A robot table needs something under each leg that spreads the load and ties it to a concrete floor.

The leg is a 63.5 mm square steel tube, which stands on it centrally and upright and is never taken off. Rails of the same tube run level from two neighbouring sides of the leg, in line with it, their undersides 68 mm above the floor. The floor takes M12 anchors, with washers 24 mm across, tightened from above with a socket.

When the robot hits a stop, one leg can pull upward with 2.7 kN and push sideways with about 3 kN. Floors are mopped. The table has four legs, so we need 1,600 a year.

This is a flat plate, laser-cut from S235 so that it welds readily to the leg. Painting after welding protects it from mopping.

Two anchors are enough: each takes about 1.35 kN of the pull. They sit on a diagonal at (49, 49) and (−49, −49), where the leg's corner is some 27 mm away. That leaves room for weld and washer. The rails' sides are 17 mm from the anchors' axes, so a socket 27 mm across passes them with nearly 4 mm to spare. The holes are 14 mm for M12.

The plate is 130 mm square, so a 24 mm washer lies 4 mm inside its edges. At 9.53 mm thick, the bending at the leg's corner is 1,350 N × 27 mm over a section about 99 mm wide, or roughly 25 MPa. The corners are rounded to 10 mm, and the plate is tumbled to take off the cut edges.

The part in OpenSCAD (millimetres):

```openscad
// Table foot.

$fn = 96;

foot = 130;
foot_t = 9.53;
anchor = 14;
anchor_at = 49;
corner_r = 10;
eps = 0.01;

module oblong(w, h, r) {
    offset(r = r)
        square([w - 2 * r, h - 2 * r], center = true);
}

// A flat piece with holes
difference() {
    linear_extrude(foot_t)
        oblong(foot, foot, corner_r);

    for (i = [1, -1])
        translate([i * anchor_at, i * anchor_at, -eps])
            cylinder(d = anchor, h = foot_t + 2 * eps);
}
```
